- Front half of the cover round a humanoid robot's left shin. It carries nothing but itself and must stand knocks.
- Datum: the axis of the leg's steel column, 30 mm in diameter. Heights are above the floor.
- A back half meets it in the plane of the column's axis. Both are held on the column alone, and no screw may show in front.
- Below: a shoe's top at 245.5 mm, 45 mm wide, 26 mm in front of the axis, and turned 9 degrees outward about it.
- Above: a knee band from 566 mm, 89 mm wide, its middle 13 mm outboard, 45 mm in front.
- A knee disc of 78 mm, centred 13 mm outboard at 580 mm, overlaps the front.
- A light guide fills the lower 5 mm of the front, with a narrow stem 39 mm high.
- A lamp lead runs down 20.5 mm in front of the axis and 4 mm inboard of it.
- It must match the white covers around it. 50 a year.

At 50 a year a mould for one curved shell cannot pay, so this is PA12 powder, filled and painted. The wall is 2.5 mm. The skin runs from 246 to 565.5 mm, which leaves 0.5 mm to shoe and knee band.

The column is the only support. Ribs at 365 and 510 mm carry half-round saddles of 30 mm. The face of this half stops 0.25 mm short of the axis, so four screws draw the two halves shut on the tube before they touch each other. The screws enter from behind, into blind holes 2.8 mm wide in 10 mm bosses, and the front stays clean.

The top is cut round the knee disc with 0.5 mm of gap. A slot at the ankle takes the light guide. It is 0.3 mm larger than the guide on each side and at both ends, since in a slot of the guide's own outline print and paint would keep the guide out; the glue fills the gap. Each rib has a 4.4 mm hole beside the saddle for the lamp's lead, which is laid before the halves close.

CAD program (FreeCAD, mm):

```python
"""Left shin front. The column's axis stands at x = 93, y = 0; +x is outboard, -y is the front, and z is the height above the floor."""

import math
import FreeCAD as App
import Part
from FreeCAD import Vector

WALL = 2.5  # printed covers
SEAM = 0.5  # between covers
PRINT_PLAY = 0.3  # between the ankle's slot and its light guide, on each side
COLUMN_X = 93
COLUMN_D = 30
CLAMP_SPREAD = 22
SHIN = [(246, 72, 117, -25, 26), (262, 72, 118, -25, 27), (305, 68, 123, -28, 31), (350, 60, 130, -32, 39), (395, 53, 137, -36, 48), (440, 48, 144, -39, 55), (485, 48, 149, -41, 57), (530, 51, 151, -42, 52), (565.5, 60, 149, -42, 43)]
SHIN_CLAMPS = (365, 510)
ANKLE_LAMP = ((SHIN[0][1] + SHIN[0][2]) / 2, -20.5, 264)  # where the lamp shines into the back of the ankle's light guide
KNEE_X = 106
KNEE_Z = 580
KNEE_D = 78
LIGHT_LEAD = (-4, -20.5)  # the way of the lighting leads past the column
SCREW_D, SCREW_LENGTH, SCREW_SEAT = 3.5, 16, 6  # tapping screws, driven along -y

Y = Vector(0, 1, 0)


def spline(points, start, end):
    """A smooth edge through points at even parameters, with the given derivatives at its ends."""
    n = len(points) - 1
    ways = [start] + [Vector()] * (n - 1) + [end]
    for _ in range(50):
        for i in range(1, n):
            ways[i] = ((points[i + 1] - points[i - 1]) * 3 - ways[i - 1] - ways[i + 1]) * 0.25
    poles = [points[0], points[0] + start * (1 / 3)]
    poles += [points[i] * 2 - points[i + 1] + (ways[i] * 2 + ways[i + 1]) * (1 / 3) for i in range(1, n)]
    poles += [points[n] - end * (1 / 3), points[n]]
    curve = Part.BSplineCurve()
    curve.buildFromPolesMultsKnots(poles, [4] + [1] * (n - 1) + [4], [float(k) for k in range(n + 1)], False, 3)
    return curve.toShape()


def section(z, x0, x1, y0, mid, n=2.3):
    """The front half of the outline at height z: x0 to x1 wide at y = mid, and forward to y0. n: 2 an ellipse, 3 full, 6 nearly square."""
    x, half, high = (x0 + x1) / 2, (x1 - x0) / 2, y0 - mid
    turns = [k * math.pi / 400 for k in range(401)]
    rise = [abs(math.sin(t)) ** (2 / n) if 0 < k < 400 else 0 for k, t in enumerate(turns)]
    fine = [Vector(x + half * math.copysign(abs(math.cos(t)) ** (2 / n), math.cos(t)), mid + high * r, z) for t, r in zip(turns, rise)]
    run = [0]
    for a, b in zip(fine, fine[1:]):
        run.append(run[-1] + (b - a).Length)
    points = [fine[0]]
    for k in range(1, 12):
        s = run[-1] * k / 12
        i = max(j for j, r in enumerate(run) if r <= s)
        points.append(fine[i] + (fine[i + 1] - fine[i]) * ((s - run[i]) / (run[i + 1] - run[i])))
    points.append(fine[-1])
    way = Vector(0, math.copysign(run[-1] / 12, high), 0)
    return Part.Wire([spline(points, way, way * -1), Part.LineSegment(points[-1], points[0]).toShape()])


def even(rows):
    """Rows at even steps, on curves that pass through the given ones and never overshoot them."""
    steps = [math.hypot(b[0] - a[0], max(abs(v - u) for u, v in zip(a[1:5], b[1:5]))) for a, b in zip(rows, rows[1:])]
    rates = [[(v - u) / h for u, v in zip(a, b)] for a, b, h in zip(rows, rows[1:], steps)]
    slopes = [rates[0], *([2 * p * q / (p + q) if p * q > 0 else 0 for p, q in zip(a, b)] for a, b in zip(rates, rates[1:])), rates[-1]]
    out, count = [], min(max(round(sum(steps) / 15), 12), 40)
    for i in range(count):
        s, k = i * sum(steps) / (count - 1), 0
        while k < len(steps) - 1 and s > steps[k]:
            s, k = s - steps[k], k + 1
        t, h = s / steps[k], steps[k]
        out.append([(1 + 2 * t) * (1 - t) ** 2 * a + t * (1 - t) ** 2 * h * p + t * t * (3 - 2 * t) * b + t * t * (t - 1) * h * q for a, b, p, q in zip(rows[k], rows[k + 1], slopes[k], slopes[k + 1])])
    return out


def skin(rows, wall=0.0):
    """The front half of a smooth upright body through rows; with wall, the room inside it."""
    mid = 0
    if wall:
        near = [(rows[max(k - 1, 0)], rows[min(k + 1, len(rows) - 1)]) for k in range(len(rows))]
        rows = [[r[0], *(r[i] + wall * math.hypot(1, (b[i] - a[i]) / (b[0] - a[0])) * (1 if i % 2 else -1) for i in range(1, 5))] for r, (a, b) in zip(rows, near)]
        rows[0][0], rows[-1][0] = rows[0][0] - 1, rows[-1][0] + 1
        mid = 1
    return Part.makeLoft([section(*r[:4], mid) for r in even(rows)], True, False, False, 8)


def symmetric(half):
    """The whole outline from its half at +x."""
    return [*half, *((-u, v) for u, v in half[::-1] if u)]


def column_clamps(part, heights, inside, x=COLUMN_X):
    """Ribs with a saddle for the column; the screws draw the two halves of a cover shut on it."""
    spots = [(x + s * CLAMP_SPREAD, z) for z in heights for s in (1, -1)]
    adds = []
    for z in heights:
        adds.append(Part.makeBox(400, 200 + SEAM, 3, Vector(x - 200, -200, z - 1.5)).common(inside))
        adds.append(Part.makeBox(2 * CLAMP_SPREAD, 18 + SEAM, 10, Vector(x - CLAMP_SPREAD, -18, z - 5)))
    for u, z in spots:
        adds.append(Part.makeCylinder(5, 14 + SEAM, Vector(u, -14, z), Y))
    for a in adds:
        part = part.fuse(a)
    part = part.removeSplitter()

    part = part.cut(Part.makeBox(600, 200, 600, Vector(x - 300, -SEAM / 2, 100)))
    for z in heights:
        part = part.cut(Part.makeCylinder(COLUMN_D / 2, 12, Vector(x, 0, z - 6)))
        part = part.cut(Part.makeCylinder(2.2, 12, Vector(x + LIGHT_LEAD[0], LIGHT_LEAD[1], z - 6)))
    # Holes for tapping screws
    for u, z in spots:
        part = part.cut(Part.makeCylinder(round(0.8 * SCREW_D, 1) / 2, SCREW_LENGTH + 1.5, Vector(u, SCREW_SEAT - SCREW_LENGTH - 1.5, z), Y))
    return part


def knee_notch():
    return Part.makeCylinder(KNEE_D / 2 + SEAM, 88, Vector(KNEE_X, -100, KNEE_Z), Y)


def ankle_line(play=0.0):
    """The outline of the ankle's light guide, grown by play on each side and at its ends."""
    x, z = ANKLE_LAMP[0], SHIN[0][0]
    half = [(30 + play, -2), (30 + play, 5 + play), (6 + play / 2, 6 + play), (2.4 + play, 10 + 0.4 * play), (1.6 + play, 39 + play)]
    points = [Vector(x + u, -100, z + v) for u, v in symmetric(half)]
    return Part.Face(Part.makePolygon(points + points[:1])).extrude(Vector(0, 92 + play, 0))


def make_left_shin_front():
    part = skin(SHIN).cut(skin(SHIN, WALL))
    part = column_clamps(part, SHIN_CLAMPS, skin(SHIN, WALL / 2))
    part = part.cut(knee_notch())
    part = part.cut(ankle_line(PRINT_PLAY))
    return part.removeSplitter()


result = make_left_shin_front()
Part.show(result)
```
